Design the bare outline and holes of the main circuit board in a ring-shaped drone. It lies level over the battery cells, round the air duct. Radii are from the duct axis; the camera faces 270°.

- Free room: radius 30.8 to 41.5 mm.
- Posts of 3.6 mm pass at radius 41.4 mm, 64.7° and every 90° on.
- Pairs of cell leads, 0.8 mm each, rise at radius 40.6 mm, 11.7° to each side of 0° and of 180°.
- Four 1.2 mm screws with 2.3 mm heads hold it, at (36, -4.6), (-36, 4.6), (7, 32.7) and (-6.2, -38) mm.
- Four upright boards plug in from below by six-way sockets of 2 mm pitch with 0.5 mm pins. The rows lie square to the radius: 33.3 mm out at 0°, 180° and 270°, and 37.4 mm out at 90°.
- Every gram counts; 200 a year.

A full ring gives one board that reaches all four upright ones, so no wires are needed between them. It runs from 31.3 to 40.6 mm radius. That leaves 0.5 mm to the duct side and a margin outside for leads that climb past the edge.

The material is FR4, 0.8 mm thick to save mass; four screws spread round the ring support it. The outline is routed, so notches cost little.

Round notches of 4.4 mm diameter clear the four posts by 0.4 mm. Four square notches with 1 mm corner radii open the outer edge where the cell leads rise, so a cell's plug can come up after the board is screwed down.

Screw holes are 1.5 mm, which lets the board shift a little while the four sockets find their pins. The 24 socket holes are 0.8 mm, which leaves 0.15 mm round each 0.5 mm pin for solder.

The part in build123d (millimetres):

```python
"""Flight board. A ring over the cells, notched for the closing posts and the cells' leads"""

from build123d import *

QUADRANTS = (45, 135, 225, 315)
POST_XY = (39, 14)
POST_D = 3.6
BOARD_T, POWER_BOARD_T = 0.8, 1.6  # the power board takes the push of the charging plug
ESC_BAYS, POWER_BAY, CAMERA_BAY = (0, 180), 90, 270
RING_R0 = 31.3
RING_R1 = 40.6
RING_POSTS = {**dict.fromkeys(ESC_BAYS, (36, -4.6)), POWER_BAY: (32.7, -7), CAMERA_BAY: (38, -6.2)}  # the last is beside the inertial sensor
RING_HOLE = 1.5
CELL_NOTCH = (32.8, 20)  # corner of the flight board's notch for a cell's leads, in its quadrant
CARD_X = 31.1
POWER_FACE = 40.4
CARD_PINS = (-5, -3, -1, 1, 3, 5)
PIN_DRILL = 0.8
HEADER_OFF = 1.4
SOCKET_X = {**dict.fromkeys((*ESC_BAYS, CAMERA_BAY), CARD_X + BOARD_T + HEADER_OFF), POWER_BAY: POWER_FACE - POWER_BOARD_T - HEADER_OFF}


def turned(point, angle, about=(0, 0, 0)):
    return Vector(about) + (Vector(point) - Vector(about)).rotate(Axis.Z, angle)


def around(angles, x=0, y=0, z=0):
    """The same place in each of the frames that are turned about the duct by these angles."""
    return [Rot(0, 0, a) * Pos(x, y, z) for a in angles]


CELL_ENDS = dict(zip(QUADRANTS, (-1, 1, -1, 1)))  # each cell's sealed end faces a speed controller's bay
RING_SCREWS = [turned(xy, bay) for bay, xy in RING_POSTS.items()]


def socket_pins(bay):
    """Where the socket of that bay's upright board stands in the flight board."""
    return [turned((SOCKET_X[bay], y), bay) for y in CARD_PINS]


with BuildPart() as board:
    with BuildSketch():
        Circle(RING_R1)
        Circle(RING_R0, mode=Mode.SUBTRACT)
        with Locations(around(QUADRANTS, *POST_XY)):
            Circle(POST_D / 2 + 0.4, mode=Mode.SUBTRACT)
        with Locations([Rot(0, 0, q) * Pos(CELL_NOTCH[0] + 4, end * (CELL_NOTCH[1] + 4)) for q, end in CELL_ENDS.items()]):
            RectangleRounded(8, 8, 1, mode=Mode.SUBTRACT)
        with Locations(RING_SCREWS):
            Circle(RING_HOLE / 2, mode=Mode.SUBTRACT)
        with Locations([p for bay in SOCKET_X for p in socket_pins(bay)]):
            Circle(PIN_DRILL / 2, mode=Mode.SUBTRACT)
    extrude(amount=BOARD_T)

result = board.part
```
